- This shell closes the body side of a toy astronaut's left arm; its partner covers the outside. The arm is fixed, from shoulder to handlebar.
- 50,000 a year, light, handled by children.
- Datum: craft centre plane x 0, ground z 0, nose toward -y, mm.
- Torso: a flat round stub, 5.6 across, facing out at x 14.8 on (y 6, z 99.8). A 1.7 screw from outside clamps the whole arm to it.
- Outer half: joint plane x = 27.9 + 0.29y - 0.1z, glued. It has two 1.5 holes along x, 2 deep, at (1.5, 75) and (-15, 76). Round the screw it has a boss, 5.4 across, that runs to the joint; the screw's head bears in it at x 21.2.
- Shared outline: 12 wide at the shoulder, elbow near (0, 75), forearm 10 high at the elbow and tapering to 7, wrist 4.4 high, fingers near (-35, 72).
- Handlebar: 3 thick, at y -30, z 75.

The clamping path comes first. At the shoulder the joint plane lies at x 19.7 and the arm is 4.6 mm deep, which on the screw's axis would end just short of the torso. A round pad therefore stands out to x 14.8 to meet the stub, 5 mm across. Ahead of the screw and a little above it the slanted arm's own skin would stand up to 0.12 mm past the pad's face. That patch reaches just over 3 mm from the screw's axis, so pad and skin are cut flat together at x 14.8 over an 8 mm circle. Behind and below the screw the torso's shoulder swells up to 0.14 mm past the stub's face, and until that is gone the two don't seat flat. The torso's designer is asked to cut it flat at x 14.8 over a 6 mm circle round the screw before the moulds are made. Behind the pad a boss with a 1.9 mm clearance hole runs to the joint, so the screw squeezes solid plastic and not the thin shell.

The rest is a 1 mm ABS shell, injection moulded with its parting on the slanted joint. Its depth repeats the outer half's, about 4 mm along the arm, so the closed limb is round.

Two 1.3 mm pegs stand 1.6 mm out of the joint on their own posts. They enter the 1.5 mm holes with 0.1 mm a side and line up the halves while the glue sets.

CAD program (FreeCAD, mm):

```python
"""Left arm inner."""

import math
import FreeCAD as App
import Part
from FreeCAD import Vector

DRAFT = 1
BORE_DRAFT = 0.6
BIG_CLEAR = 1.9
BIG_BOSS = 3.6
SEAT_Z = 61
LIMB_WALL = 1
SHELL_DRAFT = 3
SHOULDER, SHOULDER_X = (6, 99.8), 14.8
PEG_D, PEG_H, PEG_POST_D = 1.3, 1.6, 3.4
ARM = [(11.9, 99.8, 0, 99.8, 4.6), (9.8, 93, -0.7, 92.6, 4), (8.3, 85.5, -1.6, 85.5, 3.9), (7.2, 78, -2.4, 81.5, 3.9), (4.8, 71.5, -3.3, 80.3, 4), (-2.5, 69.8, -5, 79.9, 4), (-11, 71.2, -12, 79.8, 3.9),
       (-19.6, 73.2, -19.4, 79.9, 3.8), (-22.2, 75.1, -21.8, 79.5, 3.1), (-26.5, 76.2, -26.5, 81, 4.4), (-30.5, 76.8, -31.8, 81.5, 4.9), (-32.6, 75.4, -36.4, 78, 4.7), (-33, 73.8, -37.3, 74.3, 4.2)]
ARM_DOMES, ARM_PLANE, ARM_PEGS = (6, 2), (27.9, 0.29, -0.1), [(1.5, 75), (-15, 76)]  # the plane: x = a + b y + c z


def slope(angle):
    return math.tan(math.radians(angle))


def post(d, root, tip, draft=DRAFT):
    """A round boss or core pin on the z axis, d across at its tip and widening to its root."""
    high = abs(tip - root)
    base = Vector(0, 0, min(root, tip))
    if not draft:
        return Part.makeCylinder(d / 2, high, base)
    wide = d / 2 + high * slope(draft)
    if root < tip:
        return Part.makeCone(wide, d / 2, high, base)
    return Part.makeCone(d / 2, wide, high, base)


def eased(rows, step, span):
    """Rows at even steps, on curves that pass through the given ones without overshooting; span gives the distance between two."""
    gaps = [span(a, b) for a, b in zip(rows, rows[1:])]
    rates = [[(v - u) / h for u, v in zip(a, b)] for a, b, h in zip(rows, rows[1:], gaps)]
    turns = [rates[0], *([2 * p * q / (p + q) if p * q > 0 else 0 for p, q in zip(a, b)] for a, b in zip(rates, rates[1:])), rates[-1]]
    marks = [0]
    for gap in gaps:
        marks.append(marks[-1] + gap)
    count, out = round(sum(gaps) / step), []
    for i in range(count + 1):
        s = marks[-1] * i / count
        k = min(sum(m <= s for m in marks) - 1, len(gaps) - 1)
        t, h = (s - marks[k]) / gaps[k], gaps[k]
        out.append([(1 + 2 * t) * (1 - t) ** 2 * a + t * (1 - t) ** 2 * h * p + t * t * (3 - 2 * t) * b + t * t * (t - 1) * h * q
                    for a, b, p, q in zip(rows[k], rows[k + 1], turns[k], turns[k + 1])])
    return out


def level(plane, y, z):
    return plane[0] + plane[1] * y + plane[2] * z


def beyond(plane):
    """All that lies on one side of a parting plane."""
    normal = Vector(1, -plane[1], -plane[2])
    block = Part.makeBox(300, 300, 60, Vector(-150, -150, 0))
    place = App.Placement(Vector(level(plane, 0, SEAT_Z), 0, SEAT_Z), App.Rotation(Vector(0, 0, 1), normal))
    return block.transformed(place.toMatrix())


def dome(rung, toward, depth):
    """Rungs that round off the end of a limb."""
    middle = Vector((rung[0] + rung[2]) / 2, (rung[1] + rung[3]) / 2, 0)
    half = Vector((rung[0] - rung[2]) / 2, (rung[1] - rung[3]) / 2, 0)
    out = Vector(half.y, -half.x, 0).normalize()
    out = out * math.copysign(1, out.dot(middle - Vector((toward[0] + toward[2]) / 2, (toward[1] + toward[3]) / 2, 0)))
    rungs = []
    for angle in (16, 32, 47, 61, 73, 83):
        size = math.cos(math.radians(angle))
        at = middle + out * (depth * math.sin(math.radians(angle)))
        one, other = at + half * size, at - half * size
        rungs.append([one.x, one.y, other.x, other.y, rung[4] * size])
    return rungs


def sculpted(rungs, domes, plane, inset, full=2.2):
    """A smooth half body that rises from its rungs on a parting plane, inset from the outside. It runs on a little past that plane."""
    reach = lambda a, b: max(math.dist(a[:2], b[:2]), math.dist(a[2:4], b[2:4]))
    rungs = eased(rungs, 2.2, reach)
    if inset:
        inner = []
        for k, rung in enumerate(rungs):
            before, after = rungs[max(k - 1, 0)], rungs[min(k + 1, len(rungs) - 1)]
            one, other = Vector(rung[0], rung[1], 0), Vector(rung[2], rung[3], 0)
            inward = (other - one).normalize()
            runs = [Vector(after[i] - before[i], after[i + 1] - before[i + 1], 0) for i in (0, 2)]
            steps = [inset / max(abs(run.cross(inward).z) / run.Length, 0.7) for run in runs]
            rise = (after[4] - before[4]) / ((runs[0] + runs[1]).Length / 2)
            one, other = one + inward * steps[0], other - inward * steps[1]
            inner.append([one.x, one.y, other.x, other.y, rung[4] - inset * math.hypot(1, rise)])
        rungs = inner
    first = dome(rungs[0], rungs[1], domes[0] - inset)
    last = dome(rungs[-1], rungs[-2], domes[1] - inset)
    sections = []
    for y0, z0, y1, z1, crown in first[::-1] + rungs + last:
        points = []
        for k in range(-1, 12):
            turn = math.pi * min(max(k, 0), 10) / 10
            high = abs(math.sin(turn)) ** (2 / full) if 0 <= k <= 10 else -0.25
            u = math.copysign(abs(math.cos(turn)) ** (2 / full), math.cos(turn)) * (1 - high * slope(SHELL_DRAFT) * 2)
            y, z = (y0 + y1 + u * (y0 - y1)) / 2, (z0 + z1 + u * (z0 - z1)) / 2
            points.append(Vector(level(plane, y, z) - crown * high, y, z))
        arch = Part.BSplineCurve()
        arch.interpolate(Points=points, Parameters=[-0.75, *range(11), 10.75])
        sections.append(Part.Wire([arch.toShape(), Part.makeLine(points[-1], points[0])]))
    return Part.makeLoft(sections, True, False, False, 8)


def along_x(spot, solid):
    """A solid drawn along z, laid along x through the point y, z."""
    place = App.Placement(Vector(0, *spot), App.Rotation(Vector(1, 1, 1), 120))
    return solid.transformed(place.toMatrix())


def through(spot, d):
    at = level(ARM_PLANE, *spot)
    return along_x(spot, post(d, at - 10, at + 3, BORE_DRAFT))


def limb_pegs(plane, spots):
    return [along_x(spot, post(PEG_D, level(plane, *spot) - 0.6, level(plane, *spot) + PEG_H, 0)) for spot in spots]


inside = [through(spot, PEG_POST_D) for spot in ARM_PEGS] + [through(SHOULDER, BIG_BOSS + 0.2)]
hole = along_x(SHOULDER, post(BIG_CLEAR, SHOULDER_X - 2, SHOULDER_X + 12, 0))
# The pad, 5 across at its face, is drawn 0.5 too long; one cut then takes it and the slanted limb's skin flat at the face.
pad = along_x(SHOULDER, post(5 - slope(10), SHOULDER_X + 3, SHOULDER_X - 0.5, 10))
flat = along_x(SHOULDER, post(8, SHOULDER_X - 1, SHOULDER_X))

room = sculpted(ARM, ARM_DOMES, ARM_PLANE, LIMB_WALL).cut(inside)
shell = sculpted(ARM, ARM_DOMES, ARM_PLANE, 0).fuse(pad)
shell = shell.cut(room)
shell = shell.cut(beyond(ARM_PLANE))
shell = shell.cut([hole, flat])

result = shell.fuse(limb_pegs(ARM_PLANE, ARM_PEGS))
Part.show(result)
```
